This bar crosses the front of a small rover above its tracks and carries both pivots of the blade's arms. Origin: rover's centreline, on the line of the standoffs; x to the left, y to the rear.

- Support: M4 standoffs at x = ±8 and ±52, y = 0.
- Servo bracket: M4 at (-82, 8) and (-82, -24), 4 mm dowels at (-82, 0) and (-82, -16).
- Free pivot's bracket: M4 at (68, 0) and (76, 0), dowels at (84, 0) and (84, -16).
- Motor driver board: M4 at (20, 0) and (36, 0). Its screw terminals overhang to the front and need backing at (28, -28) by a 10 mm pad.
- Servo lead clamp: M4 at (-28, 0).

The two pivots must lie in line. The servo's bracket twists the bar about x with up to 1.16 N m in dozing, and with 3.1 N m when a knock or a jam stalls the servo. Spare M4 holes at 8 mm pitch are welcome. Build ten a year; dry sand.

Both pivots depend on this piece, so their dowel holes come first. All four are drilled and reamed to 4 mm in one jig after laser cutting, and they set the brackets true to each other however the screws sit in their clearance holes.

The bar is flat 6061-T6, 12 mm wide and 177 mm long. Thickness is chosen for twist. Between the standoff at x = -52 and the servo's pad, 24 mm of bar takes 1.16 N m. At 4 mm thickness that gives about 0.3 degrees, holes ignored; at 3 mm it would be more than twice as much. A stalled servo's 3.1 N m gives about 0.8 degrees and 60 MPa of shear, holes ignored again; 6061-T6 yields in shear at about 160 MPa, so the bar springs back.

The outline widens only where something sits. A 12 mm wide pad on the right runs from y = 14 to -30 under the servo's bracket. A toe on the left reaches y = -20 for the second dowel. A finger reaches y = -34 and carries the pad behind the terminals, so that a screwdriver does not bend the board. M4 holes at 8 mm pitch fill most of the remaining length.

The model, in FreeCAD:

```python
"""Cross bar. Runs out over both tracks; either end carries a pivot bracket on two dowels."""

import FreeCAD as App
import Part
from FreeCAD import Vector

GRID = 8
M4_HOLE = 4.3
DOWEL_D = 4
BAR_Y, BAR_W, BAR_T, BAR_END = -88, 12, 4, 89
REST_Y = -28
BAR_HOLES = (-GRID, 0, GRID, *range(20, 77, GRID), *range(-68, -19, GRID))
ANGLE_W = 24
ANGLE_ROWS = (7, 15, 23)
BEND_R = 2
PIVOT_Y = BAR_Y - GRID
PIVOT_X = 91  # outer face of the pivot bracket
MOUNT_HOLE_X, MOUNT_BOLTS, MOUNT_DOWELS = -82, (2 * GRID, -2 * GRID), (GRID, -GRID)  # along the foot, from the pivot
DRIVER_X = 28
PIVOT_DOWELS = [(PIVOT_X - ANGLE_ROWS[0], PIVOT_Y + y) for y in (GRID, -GRID)]
DOWELS = [*[(MOUNT_HOLE_X, PIVOT_Y + y) for y in MOUNT_DOWELS], *PIVOT_DOWELS]
MOUNT_SCREWS = [(MOUNT_HOLE_X, PIVOT_Y + y) for y in MOUNT_BOLTS]

front, rear = -BAR_W / 2, BAR_W / 2
pad_rear, pad_front = MOUNT_SCREWS[0][1] - BAR_Y + rear, MOUNT_SCREWS[1][1] - BAR_Y + front
pad_in, pad_out = MOUNT_HOLE_X + BAR_W / 2, MOUNT_HOLE_X - BAR_W / 2
toe_in, toe_front = 2 * PIVOT_DOWELS[1][0] - BAR_END, PIVOT_Y - BAR_Y - ANGLE_W / 2
finger_front, finger_in, finger_out = REST_Y + front, DRIVER_X - BAR_W / 2, DRIVER_X + BAR_W / 2

plan = [(pad_out, pad_rear), (pad_out, pad_front), (pad_in, pad_front), (pad_in, front),
        (finger_in, front), (finger_in, finger_front), (finger_out, finger_front), (finger_out, front),
        (toe_in, front), (toe_in, toe_front), (BAR_END, toe_front), (BAR_END, rear), (pad_in, rear), (pad_in, pad_rear)]
outline = Part.makePolygon([Vector(x, y, 0) for x, y in plan + plan[:1]])
body = Part.Face(outline).extrude(Vector(0, 0, BAR_T))
body = body.makeFillet(BEND_R, [e for e in body.Edges if e.BoundBox.ZLength > BAR_T / 2])

holes = [Part.makeCylinder(M4_HOLE / 2, BAR_T + 2, Vector(x, y, -1))
         for x, y in [*[(x, 0) for x in BAR_HOLES], *[(x, y - BAR_Y) for x, y in MOUNT_SCREWS]]]
holes += [Part.makeCylinder(DOWEL_D / 2, BAR_T + 2, Vector(x, y - BAR_Y, -1)) for x, y in DOWELS]

result = body.cut(holes)
Part.show(result)
```
